Each driven wheel of a wheelchair turns on a shaft that carries the weight and brings the torque from the last gear. Positions are in millimetres outward from the chassis' side.

- Inner bearing 6005 (bore 25): 4 to 16.
- Gear hub, bore 28: 32 to 62, with a key 8 x 7 x 28. The gear goes on from the inside and must be kept from sliding back.
- Outer bearing 6206 (bore 30): 62 to 78.
- Lip seal for a 35 shaft: 80 to 87, where the housing ends.
- Wheel: hub face at 99, centre bore 32, five M8 screws on a circle of 88 that reach 10 past the face.
- Loads: 168 N m peak; 1,230 N at 76, three times that in a shock; 500 N sideways at the tyre, 236.5 from the axis.
- 200 a year.

The diameters grow outward, 25, 28, 30 and 35 mm, so the shaft enters its housing from outside and the gear and inner bearing follow from inside. The outer bearing's ring is trapped between the 35 mm shoulder and the gear. A circlip in a groove at 30.4 to 32 holds the gear.

The key seat is the weak place. Taken as a 24 mm round, it sees about 119 N m of bending from the wheel, or 88 MPa, and 168 N m of torsion, or 62 MPa. Quenched and tempered 42CrMo4 carries that with a wide margin and needs no further hardening for strength.

The seal does need it. Its lip runs on the 35 mm step, which would be too soft if left at about 30 HRC: a seal's track wants at least 45 HRC, and 55 where road dirt gets in, or the lip wears a groove and leaks. So that step is induction-hardened to 55 HRC from 80 to 87, then plunge-ground to Ra 0.2 to 0.8 µm, without spiral marks.

The wheel bolts to a flange 108 mm across and 10 thick, in one piece with the shaft, so no joint lies between them. Its five holes are tapped right through and use the screws' full 10 mm. A pilot of 31.95 mm, 5 long, centres the wheel. The flange starts at 89, 2 mm clear of the housing.

Turning takes two chuckings; after the hardening, the seats and the seal's track are ground.

CAD program (CadQuery, mm):

```python
"""Wheel shaft."""

import cadquery as cq

TRACK = 550
STAR_HUB = 23
STAR_BORE = 32
WHEEL_BOLTS = 5
WHEEL_PCD = 88
GEAR_COVER_T = 16
OUTER_SEAT = 62
WHEEL_BEARING = (30, 62, 16)
INNER_BEARING = (25, 47, 12)
SEAL = (35, 52, 7)  # its track on the shaft, 80 to 87, is induction-hardened to 55 HRC, then plunge-ground to Ra 0.2 to 0.8
GEAR_SEAT = 28
OUTPUT_HUB = 32
HUB_D = 108
HUB_T = 10
HUB_PILOT = 5
WHEEL_KEY = (8, 7, 28, 4)
CLIP_D = 26.6
CLIP_GROOVE = 1.6
PRESS = 0.03
SEAT_PRESS = 0.01
PLAY = 0.05
LEAD_IN = 0.5
TUB_Y = 195
SIDE_T = 4


def key_seat(size, shaft, z):
    """A DIN 6885 key as it lies in the +x side of a shaft, its middle at z."""
    w, h, length, deep = size
    return cq.Workplane("YZ", origin=(shaft / 2 - deep, 0, z)).slot2D(length, w, 90).extrude(h)


SIDE_Y = TUB_Y + SIDE_T
WHEEL_PLANE = TRACK / 2 - SIDE_Y
HUB_FACE = WHEEL_PLANE + STAR_HUB


def stepped(steps, edge=LEAD_IN):
    """The outline (radius, z) of a shaft from its steps (diameter, from, to), with a lead-in at each outer corner."""
    points = []
    for before, (d, z0, z1), after in zip([(0,), *steps], steps, [*steps[1:], (0,)]):
        points += [(d / 2 - edge, z0), (d / 2, z0 + edge)] if before[0] < d else [(d / 2, z0)]
        points += [(d / 2, z1 - edge), (d / 2 - edge, z1)] if after[0] < d else [(d / 2, z1)]
    return points


def shaft(steps):
    profile = [(0, steps[0][1]), *stepped(steps), (0, steps[-1][2])]
    return cq.Workplane("XZ").polyline(profile).close().revolve(360, (0, 0, 0), (0, 1, 0))


SEAL_Z = OUTER_SEAT + WHEEL_BEARING[2]
WHEEL_SHAFT = [
    (INNER_BEARING[0] + SEAT_PRESS, GEAR_COVER_T - INNER_BEARING[2], GEAR_COVER_T),
    (GEAR_SEAT + PRESS, GEAR_COVER_T, OUTER_SEAT + 0.5),
    (WHEEL_BEARING[0] + SEAT_PRESS, OUTER_SEAT + 0.5, SEAL_Z),
    (SEAL[0], SEAL_Z, HUB_FACE - HUB_T),
    (HUB_D, HUB_FACE - HUB_T, HUB_FACE),
    (STAR_BORE - PLAY, HUB_FACE, HUB_FACE + HUB_PILOT),
]
WHEEL_KEY_Z = (OUTPUT_HUB + OUTER_SEAT) / 2

clip_groove = (
    cq.Workplane("XY", origin=(0, 0, OUTPUT_HUB - CLIP_GROOVE))
    .circle(40 / 2)
    .circle(CLIP_D / 2)
    .extrude(CLIP_GROOVE)
)
wheel_holes = (
    cq.Workplane("XY", origin=(0, 0, HUB_FACE))
    .polarArray(WHEEL_PCD / 2, 0, 360, WHEEL_BOLTS)
    .circle(8 / 2)
    .extrude(-HUB_T)
)

result = (
    shaft(WHEEL_SHAFT)
    .cut(clip_groove)
    .cut(key_seat(WHEEL_KEY, GEAR_SEAT, WHEEL_KEY_Z))
    .cut(wheel_holes)
)
```
